We need the upper cover of a small RC servo; the servo also hangs from it in the truck. Heights are from its seam, x from the case's centre.

- Truck: two M3 screws 36 mm apart on the centreline, against height 0
- Case below: 28.8 × 13.2 mm, with a 0.7 mm lip set 0.56 in; four 1.4 mm tapping screws at ±12.6, ±4.8 reach 4.3 up
- Output bush, x −7.3: 6.02 mm, 1.5 long, above a 6.6 mm flange from 8.5 to 8.9; 28 N sideways
- Gear pin 1.2 mm, x −0.7: ends at 9.1; 28 N sideways. Its pinion, 3.8 across, ends at 7.3; its wheel, 10.6 across, at 3.7
- Output wheel: 10.6 across, top at 7.0. A 1 mm pin on it, at radius 3.7, reaches 8.2, points to −x at neutral and must stop 90° each way under 0.16 N·m
- Arm sweeps at 11.4; a link passes 7.8 from the centreline

Outdoor dust and spray; 100,000 a year.

The bush and the gear pin set the last mesh, so one core forms both seats. The cover is moulded in PA6-GF30 with 1 mm walls, parted under the ears.

The roof follows the gears. It stands at 10.4 over the output wheel, which leaves 1 mm under the arm, and drops to 7.5 at the other end. The last pinion and the boss round its pin reach past that step, so a half-round tower of 4.1 mm radius covers them. The pin's hole stays blind, against dust.

Two ribs, 1.6 mm thick, hang to 7.3. They clear the wheel by 0.3 mm and overlap the stop pin by 0.9 mm. At stall the pin hits them with 0.16 / 0.0037 = 43 N.

The ears are 1.6 mm thick, with 3.2 mm holes slotted to the ends. The screws form their own threads in cored posts. The posts under the high roof are cored deeper, so that they don't become thick lumps.

The model, in CadQuery:

```python
"""Top cover. Heights count from the servo's base, 20 mm below the cover's seam."""

from math import radians, tan
import cadquery as cq

CASE_L, CASE_W, CASE_R = 29, 13.4, 0.9  # at the lower seam, where it is widest
WALL = 1.0
DRAFT = 0.5
LOWER_SEAM, UPPER_SEAM = 7, 20
LOW_SHOULDER, HIGH_SHOULDER = 27.5, 30.4
END_STEP, END_SLANT, END_BEVEL = 2.1, 0.55, 1.0
STEP_X = 0.1  # where the high shoulder ends
TOWER_X, TOWER_R = -0.3, 4.1
EDGE_R = 0.3
FLOOR_R, LEAD_IN = 0.25, 0.2  # inside corners, and chamfers at the mouths of seats
EAR_SPAN, EAR_T, EAR_R = 41.4, 1.6, 0.6
EAR_PITCH, EAR_HOLE, EAR_SLOT = 36, 3.2, 1.2
SCREW_X, SCREW_Y, POST_R = 12.6, 4.8, 1.6
DIMPLE_D = 2.4
MARK_X, MARK_H = 8.6, 0.12  # shallow dimples on the low shoulder and on the tower
SKIRT = 0.5
LIP_H = 0.7
PILOT_D = 1.1
PILOT_H = 4.9
OUTPUT_X = -7.3
PIN_X = OUTPUT_X + 6.6
THIRD_PINION_HIGH = 27.3  # the upper faces of the gears
OUTPUT_WHEEL_HIGH = 27.0
END_PLAY = 0.1  # at each thrust face of a gear
SLIP = 0.02
PIN_D, PIN_L, PIN_Z, PIN_BOSS_R, PIN_PLAY = 1.2, 12, 17.1, 1.4, 0.01  # a push fit in the cover
BUSH_D, BUSH_L, FLANGE_D, FLANGE_T = 6, 1.9, 6.6, 0.4  # pressed in, its bore closes to 0.025 of play
BUSH_Z = HIGH_SHOULDER - BUSH_L
STOP_D = 1
STOP_RIB = 1.6
BOSS_WALL = 1.2  # round the bush
CORNERS = [(sx * SCREW_X, sy * SCREW_Y) for sx in (-1, 1) for sy in (-1, 1)]


def lean(z):
    """How far the draft has taken the walls in at this height."""
    return abs(z - LOWER_SEAM) * tan(radians(DRAFT))


def level(z, x=0):
    return cq.Workplane("XY", origin=(x, 0, z))


def rounded(length, width, radius):
    return cq.Sketch().rect(length, width).vertices().fillet(radius)


def outline(z, inset=0.0):
    """The case's outer contour at a height, or one that lies so far inside it."""
    inset += lean(z)
    return level(z).placeSketch(
        rounded(CASE_L - 2 * inset, CASE_W - 2 * inset, max(CASE_R - inset, EDGE_R))
    )


def room(z, mouth):
    """The hollow between the walls and the four screw posts, in a part that opens at the height `mouth`."""
    inset = WALL + lean(z)
    radius = POST_R + lean(z) - lean(mouth)
    wall_x, wall_y = CASE_L / 2 - inset, CASE_W / 2 - inset
    post_x, post_y = SCREW_X - radius, SCREW_Y - radius
    points = [
        (wall_x, -post_y), (wall_x, post_y), (post_x, post_y),
        (post_x, wall_y), (-post_x, wall_y), (-post_x, post_y),
        (-wall_x, post_y), (-wall_x, -post_y), (-post_x, -post_y),
        (-post_x, -wall_y), (post_x, -wall_y), (post_x, -post_y),
    ]

    def at_wall(v):
        return abs(v.X) > wall_x - 0.01 or abs(v.Y) > wall_y - 0.01

    hollow = cq.Wire.makePolygon([cq.Vector(x, y, z) for x, y in points], close=True)
    hollow = hollow.fillet2D(radius, [v for v in hollow.Vertices() if not at_wall(v)])
    return hollow.fillet2D(EDGE_R, [v for v in hollow.Vertices() if at_wall(v)])


def lead_in(diameter, x, y, z, size=LEAD_IN):
    """The chamfer at the mouth of a hole that runs from the height z upward."""
    return cq.Solid.makeCone(
        diameter / 2 + size, diameter / 2 - size - LEAD_IN / 2, 2 * size + LEAD_IN / 2, cq.Vector(x, y, z)
    )


def end_cuts(inset=0.0):
    """What is taken off the top cover's ends: a step at the low end, a bevel at the high end."""
    end = CASE_L / 2
    wedges = (
        cq.Workplane("XZ")
        .polyline([
            (end, LOW_SHOULDER),
            (end - END_STEP, LOW_SHOULDER),
            (end + END_SLANT - END_STEP, LOW_SHOULDER + END_SLANT - END_STEP),
            (end, LOW_SHOULDER - END_STEP),
        ])
        .close()
        .polyline([
            (-end, HIGH_SHOULDER),
            (-end, HIGH_SHOULDER - END_BEVEL),
            (END_BEVEL - end, HIGH_SHOULDER),
        ])
        .close()
    )
    if inset:
        wedges = wedges.offset2D(inset, "intersection")
    return wedges.extrude(CASE_W, both=True)


def top_room():
    """The gear room in the top cover, with the rebate and the screws' pilot holes."""
    rise = HIGH_SHOULDER - LOW_SHOULDER
    low_roof = (
        level(LOW_SHOULDER - WALL, STEP_X - WALL)
        .rect(CASE_L, CASE_L, centered=(False, True))
        .extrude(rise)
        .cut(level(LOW_SHOULDER - WALL, TOWER_X).circle(TOWER_R - WALL).extrude(rise))
    )
    hollow = (
        cq.Workplane(obj=cq.Solid.makeLoft(
            [room(UPPER_SEAM, UPPER_SEAM), room(HIGH_SHOULDER - WALL, UPPER_SEAM)], True
        ))
        .faces(">Z").edges().fillet(FLOOR_R)
        .cut(low_roof)
        .cut(end_cuts(WALL))
        .union(outline(UPPER_SEAM, SKIRT).extrude(LIP_H))
    )
    for x, y in CORNERS:
        depth = PILOT_H if x > 0 else PILOT_H + HIGH_SHOULDER - LOW_SHOULDER + END_STEP - END_BEVEL  # the tall posts are cored further
        pilot = cq.Solid.makeCone(
            PILOT_D / 2 + SLIP,
            PILOT_D / 2 + SLIP - depth * tan(radians(DRAFT)),
            depth,
            cq.Vector(x, y, UPPER_SEAM),
        )
        hollow = hollow.union(pilot).union(lead_in(PILOT_D, x, y, UPPER_SEAM + LIP_H))
    return hollow


def bush_seat():
    z = BUSH_Z + FLANGE_T
    return (
        level(z, OUTPUT_X)
        .circle(BUSH_D / 2)
        .extrude(BUSH_L - FLANGE_T)
        .union(lead_in(BUSH_D, OUTPUT_X, 0, z, size=LEAD_IN / 2))
    )


cover = (
    outline(UPPER_SEAM)
    .extrude(LOW_SHOULDER - UPPER_SEAM, taper=DRAFT)
    .faces(">Z").edges().fillet(EDGE_R)
)

# the high shoulder over the output wheel, and the tower over the last pinion
shrink = lean(UPPER_SEAM)
shoulder_l = CASE_L / 2 + STEP_X - shrink
shoulder = (
    level(UPPER_SEAM, STEP_X - shoulder_l / 2)
    .placeSketch(rounded(shoulder_l, CASE_W - 2 * shrink, CASE_R - shrink))
    .extrude(HIGH_SHOULDER - UPPER_SEAM, taper=DRAFT)
)
tower = level(LOW_SHOULDER, TOWER_X).circle(TOWER_R).extrude(HIGH_SHOULDER - LOW_SHOULDER, taper=DRAFT)
cover = (
    cover.union(shoulder)
    .union(tower)
    .faces(">Z").edges().fillet(EDGE_R)
    .cut(end_cuts())
)

# ears, with slotted holes 36 apart
ears = (
    level(UPPER_SEAM)
    .placeSketch(rounded(EAR_SPAN, CASE_W - 2 * lean(UPPER_SEAM), EAR_R))
    .extrude(EAR_T, taper=DRAFT)
)
ear_holes = level(UPPER_SEAM).rarray(EAR_PITCH, 1, 2, 1).circle(EAR_HOLE / 2).extrude(EAR_T)
ear_slots = level(UPPER_SEAM).rarray(EAR_SPAN, 1, 2, 1).rect(EAR_SPAN - EAR_PITCH, EAR_SLOT).extrude(EAR_T)
cover = cover.union(ears).cut(ear_holes).cut(ear_slots).cut(top_room())

# bosses for the output bush and the gear pin, and the two stop ribs
ceiling = HIGH_SHOULDER - WALL
bush_boss = level(ceiling, OUTPUT_X).circle(BUSH_D / 2 + BOSS_WALL).extrude(-(ceiling - BUSH_Z - FLANGE_T))
pin_boss = level(ceiling, PIN_X).circle(PIN_BOSS_R).extrude(-(ceiling - THIRD_PINION_HIGH - END_PLAY))
rib_h = ceiling - OUTPUT_WHEEL_HIGH - 3 * END_PLAY
ribs = (
    level(ceiling, OUTPUT_X + STOP_D / 2)
    .rect(STOP_RIB, CASE_W - 1.5 * WALL, centered=(False, True))
    .extrude(-rib_h)
    .cut(level(ceiling, OUTPUT_X).circle(FLANGE_D / 2 + END_PLAY).extrude(-rib_h))
)
cover = cover.union(bush_boss).union(pin_boss).union(ribs)

pin_hole = level(PIN_Z, PIN_X).circle((PIN_D + PIN_PLAY) / 2).extrude(PIN_L + 3 * END_PLAY)
cover = (
    cover.cut(bush_seat())
    .cut(pin_hole)
    .cut(lead_in(PIN_D, PIN_X, 0, THIRD_PINION_HIGH + END_PLAY))
)
for x, z in ((MARK_X, LOW_SHOULDER), (TOWER_X, HIGH_SHOULDER)):
    cover = cover.cut(
        cq.Solid.makeCone(DIMPLE_D / 2 - MARK_H, DIMPLE_D / 2, MARK_H, cq.Vector(x, 0, z - MARK_H))
    )

result = cover
```
